Design the back cover for a single 16 A C19 outlet, in a block 42 mm long. Measure from its front face, on the outlet's centre.

The outlet's core stands on that face and passes on a plug's push of 60 N. Channel ledges carry the cover 2.3 behind the face; their inner edges are 49 apart, the walls 59.

Six flat contact tails come through, each 0.8 along x and 5 along y: at x = 2 and 6 for y = ±7, and at x = -2 and -6 for y = 0. Three bare 2.5 mm bars thread through them along x, 8.4 behind the face, and are soldered there. They need support either side of the outlet.

Two hooks, 11.2 wide and 1.5 thick, pass at x = 0 with their outer faces 23.0 off centre; 0.6 barbs catch outward on the back. Past 5.6 behind the face, keep within 31.5 across. Plastic to UL 94 V-0, two-part mould, 80,000 a year.

The cover is a small bridge between two ledges, with a soldering iron at work behind it. PBT-GF30 V0, injection moulded, suits both.

The plate is 34 × 57 × 2.3 and overlaps each ledge by 4 mm. At its centre two tail windows leave 31 mm of width. A 60 N push there gives 60 × 49 / 4 / 27.5 mm³ = 27 MPa, well below the material's 120 or so.

Each tail gets its own 1.4 × 5.6 window instead of one opening per pair. That keeps 2.6 mm of plate between the two, which helps to carry the push across the span. A 0.5 funnel on the front guides the thin tails in.

Two ribs, 28 apart, stand outside the tails and leave the iron room between them. Each is 7 high with three open 2.8 saddles for the bars. Two windows at the sides take the hooks, with room for the barbs to spring inward.

CAD program (CadQuery, mm):

```python
"""C19 cover. Its front face lies at z = -21.1, on the outlet's centre, and its back looks toward -z."""

import cadquery as cq

MOUTH = 46.5  # between the lips of the channel's open front
BEZEL_H = 0.4
PLAY = 0.2
SIDE_PLAY = 0.5
RAMP = 0.7
SKIN, DRAFT, ROOT_R = 1.5, 0.6, 0.4
PLATE_W = MOUTH - 2 * SIDE_PLAY
DEPTH, APART, EARTH = 20, 14, 8  # the bars are as far apart as in a C13
BEZEL_W, LENGTH = 34, 42
STRIP, GAP = 0.8, 3.2
TAIL_W = 5
EYE_D = 2.8
COVER_W, COVER_T, RIB_T, RIB_L, RIB_H = 57, 2.3, 1.4, 26, 7
RIB_PITCH = 28
WINDOW_PLAY, FUNNEL = 0.6, 0.5
HOOK_TIP = 10.6
HOOK_LEAN = 0.25
BARB = 0.6
BASE = BEZEL_H - DEPTH - SKIN  # cores and contacts stand here
CATCH = BASE - COVER_T
BAR_LEVEL = -29.5

BAR_Y = [APART / 2, -APART / 2, 0]
WALL = (GAP + STRIP) / 2  # from the middle of a pair of tails to each tail

# two pierced tails for each bar, for 16 A
tails = [
    (x + side * WALL, y)
    for x, y in zip((EARTH / 2, EARTH / 2, -EARTH / 2), BAR_Y)
    for side in (1, -1)
]
hook_w = SKIN + BARB + PLAY
hook_y = PLATE_W / 2 + HOOK_LEAN - hook_w / 2

lid = (
    cq.Workplane("XY", origin=(0, 0, CATCH))
    .rect(BEZEL_W, COVER_W)
    .extrude(COVER_T)
    .edges("|Z")
    .fillet(2)
    .faces("<Z")
    .edges()
    .chamfer(RAMP)
)

# windows for the tails, with funnels on the inside
windows = (
    cq.Workplane("XY", origin=(0, 0, CATCH))
    .pushPoints(tails)
    .rect(STRIP + WINDOW_PLAY, TAIL_W + WINDOW_PLAY)
    .extrude(COVER_T)
)
lid = (
    lid.cut(windows)
    .faces(">Z")
    .edges(cq.selectors.BoxSelector((-10, -12, BASE - 0.1), (10, 12, BASE + 0.1)))
    .chamfer(FUNNEL)
)

# openings for the hooks
hooks = (
    cq.Workplane("XY", origin=(0, 0, CATCH))
    .pushPoints([(0, hook_y), (0, -hook_y)])
    .rect(HOOK_TIP + 1, hook_w)
    .extrude(COVER_T)
)
lid = lid.cut(hooks)

# ribs, narrowing downwards
ribs = (
    cq.Workplane("YX", origin=(0, 0, CATCH))
    .pushPoints([(0, RIB_PITCH / 2), (0, -RIB_PITCH / 2)])
    .rect(RIB_L, RIB_T)
    .extrude(RIB_H, taper=DRAFT)
)
lid = (
    lid.union(ribs)
    .edges()
    .filter(
        lambda e: abs(e.Center().z - CATCH) < 0.01
        and abs(abs(e.Center().x) - RIB_PITCH / 2) < RIB_T / 2 + 0.1
    )
    .fillet(ROOT_R)
)

# seats for the bars, open at the bottom
bars = (
    cq.Workplane("YZ")
    .pushPoints([(y, BAR_LEVEL - RIB_H / 2) for y in BAR_Y])
    .slot2D(RIB_H + EYE_D, EYE_D, 90)
    .extrude(LENGTH, both=True)
)

result = lid.cut(bars)
```
